Two camera uprights on a field robot have to keep their distance and stay parallel, or the pictures no longer fit together. Two of these cross members link them, one low and one high.

- The uprights are 38.1 mm square aluminium tubes, with 516.9 mm between their facing sides. There are no openings where the member meets them.
- The joints are permanent and must not add width to the frame.
- Worst load: the whole 8 kg camera frame at three times gravity, 235 N, taken at the middle of one member.
- Camera leads are clipped and laid round the frame, so no sharp projections.
- Rain, dew and dust, with no upkeep.
- Ten a year.

I use the uprights' own 38.1 mm square tube with a 2 mm wall, in 6063-T6. It meets them face to face and can be welded all round. On the two sides that lie flush with the uprights the beads stand proud, so they must be dressed flat to add no width.

Both cuts are square, so a saw makes the part. Its 516.9 mm length sets the distance between the uprights during welding.

Taken as a simple beam, 235 N at the middle gives 235 × 517 / 4 = 30,400 N mm. On a modulus of 3,300 mm³ that is 9.2 MPa. The edge of the hole described next sees about three times as much, 28 MPa, where 6063-T6 yields at about 170 MPa.

The uprights close both ends, so hot air would be trapped during welding and water afterwards. One 4 mm hole halfway along the underside lets out both.

CAD program (OpenSCAD, mm):

```openscad
// Frame rail; it runs along z, and its underside faces -y.

$fn = 96;

tube = 38.1;  // square tube of the camera frame
tube_wall = 2;
vent_hole = 4;
column_y = [-376, 179];
frame_rail_l = column_y[1] - column_y[0] - tube;
eps = 0.01;

// Along z from 0.
module square_tube(length, size = tube, wall = tube_wall) {
    linear_extrude(length)
        difference() {
            square(size, center = true);
            square(size - 2 * wall, center = true);
        }
}

difference() {
    square_tube(frame_rail_l);

    // vents the weld and drains
    translate([0, -tube / 2 - eps, frame_rail_l / 2])
        rotate([-90, 0, 0])
            cylinder(d = vent_hole, h = tube_wall + 2 * eps);
}
```
